This lower forming tool supports the head of a 1.5 mm sheet lever while a hook, 20 mm wide, is bent down square round a 1.5 mm radius. Use the station's datum, with z from the die plate.

The sheet's underside is at z = 35. From y = 55 it ramps down at 30° to z = 29. The bend line is x = 38, with the hook from y 102 to 122, pointing to -x. A wiper filling x 18.95 to 34.95 and y 97 to 125 comes 7 mm below the head and is wedged toward -x with about 10 kN. The hook springs back 1.4° or more. An ear already bent hangs at x 49 to 50.5, y 82 to 97. A 12 mm pilot enters at (38, 42). Neighbours leave y 20 to 127, with x from 7 (below y = 55) or -20 (above it) to 122. One a year.

The 10 kN thrust would push the wiper away from its anvil, so one piece of steel holds both sides. A slot 17.58 mm wide and 33 mm deep has the anvil on one face and a heel on the other, 0.03 mm behind the wiper.

The heel is a wall 20.9 mm thick and 29 mm high. The thrust acts 19 mm from its root: 10,000 × 19 / (29 × 20.9² / 6) = 90 N/mm², easy for hardened D2.

The steel is drilled soft, hardened and ground. Outline, slot, joggle and fitting holes are then wire cut, so they stay true to each other. The anvil has the 1.5 mm radius and a 0.5 mm land. Below that it leans back 3°, so the hook can be pressed square in spite of its springback.

A 7 × 23 mm window clears the hanging ear, and a 12.2 mm hole the pilot. Two M8 screws and two dowels hold the steel.

The model, in CadQuery:

```python
"""Hook steel."""

import math
import cadquery as cq

UNDERCUT_R = 0.5
PRESS_FIT = 0.02
STRIP_T = 1.5
CLEARANCE = 0.1  # a side, 6.7% of the strip
BEND_R = 1.5
CENTRE_PILOT = (38, 42)
HEEL_FIT = 0.03
BEND_X, BEND_Y = 38, 111  # middle of the bend line
STEEL_T = 16
WIPE_GAP = 0.05
BACK_RELIEF, ANVIL_LAND = 3, 0.5  # degrees, and the upright land above them
JOGGLE_Y = 55
JOGGLE_DROP = 6
JOGGLE_ANGLE = 30
JOGGLE_R = 3
DIE_T = 35
PLATE_Y = 228
PLATE_R = 3

OUTLINE = [(22, 24), (88, 24), (88, 126), (-2, 126), (-2, 80), (22, 56)]
SCREWS = [(70, 39), (72, 110)]  # M8
DOWELS = [(76, 84), (62, 76)]  # 8 mm
SCREW_D, SEAT_D = 9, 15
SINK = 2  # heads lie so far under the face
SEAT_R = 0.75
FORM_SCREW_DEPTH = 8 + SINK + JOGGLE_DROP

anvil_x = BEND_X - BEND_R
heel_x = anvil_x - STRIP_T - WIPE_GAP - STEEL_T - HEEL_FIT
slot_y = BEND_Y - 18
anvil_top = DIE_T - JOGGLE_DROP


def upright(x0, x1, y0, y1, z0, z1):
    """A block between two corners."""
    return cq.Workplane("XY", origin=(x0, y0, z0)).box(x1 - x0, y1 - y0, z1 - z0, centered=False)


block = cq.Workplane("XY").polyline(OUTLINE).close().extrude(DIE_T)

# The wiper's slot, between the anvil and the heel
slot = upright(heel_x, anvil_x, slot_y, 136, -1, DIE_T + 1).edges("|Z and <Y").fillet(PLATE_R)
block = block.cut(slot)

# What the joggle takes, in y and z
y0 = JOGGLE_Y + JOGGLE_R * math.tan(math.radians(JOGGLE_ANGLE / 2))
y1 = y0 + JOGGLE_DROP / math.tan(math.radians(JOGGLE_ANGLE))
joggle_waste = (
    cq.Workplane("YZ")
    .polyline([(-PLATE_Y, DIE_T), (y0, DIE_T), (y1, anvil_top),
               (PLATE_Y, anvil_top), (PLATE_Y, 2 * DIE_T), (-PLATE_Y, 2 * DIE_T)])
    .close()
    .extrude(200, both=True)
    .edges(cq.selectors.NearestToPointSelector((0, y0, DIE_T)))
    .fillet(JOGGLE_R)
    .edges(cq.selectors.NearestToPointSelector((0, y1, anvil_top)))
    .fillet(JOGGLE_R + STRIP_T)
)
block = block.cut(joggle_waste)

pilot = cq.Workplane("XY").pushPoints([CENTRE_PILOT]).circle(6 + CLEARANCE).extrude(DIE_T)
block = block.cut(pilot)

# the bent ear hangs in it
window = upright(46, 53, 77, 100, 0, DIE_T).edges("|Z").fillet(PLATE_R)
block = block.cut(window)

# An anvil's radius runs on round its slot, and is the lead-in of the heel.
block = block.edges(
    cq.selectors.NearestToPointSelector((anvil_x, (slot_y + PLATE_R + 126) / 2, anvil_top))
).fillet(BEND_R)

# The back relief leans from the foot of the anvil's land
land_z = anvil_top - BEND_R - ANVIL_LAND
back_relief = (
    upright(anvil_x - 2 * BEND_R, anvil_x, BEND_Y - 14, BEND_Y + 17, land_z - DIE_T, land_z + DIE_T)
    .edges("|Z")
    .fillet(UNDERCUT_R)
    .rotate((anvil_x, 0, land_z), (anvil_x, 1, land_z), -BACK_RELIEF)
)
block = block.cut(back_relief)

screw_holes = cq.Workplane("XY").pushPoints(SCREWS).circle(SCREW_D / 2).extrude(DIE_T)
seats = (
    cq.Workplane("XY", origin=(0, 0, DIE_T - FORM_SCREW_DEPTH))
    .pushPoints(SCREWS)
    .circle(SEAT_D / 2)
    .extrude(FORM_SCREW_DEPTH)
    .faces("<Z")
    .edges()
    .fillet(SEAT_R)
)
dowel_holes = cq.Workplane("XY").pushPoints(DOWELS).circle((8 + PRESS_FIT) / 2).extrude(DIE_T)

result = block.cut(screw_holes).cut(seats).cut(dowel_holes)
```
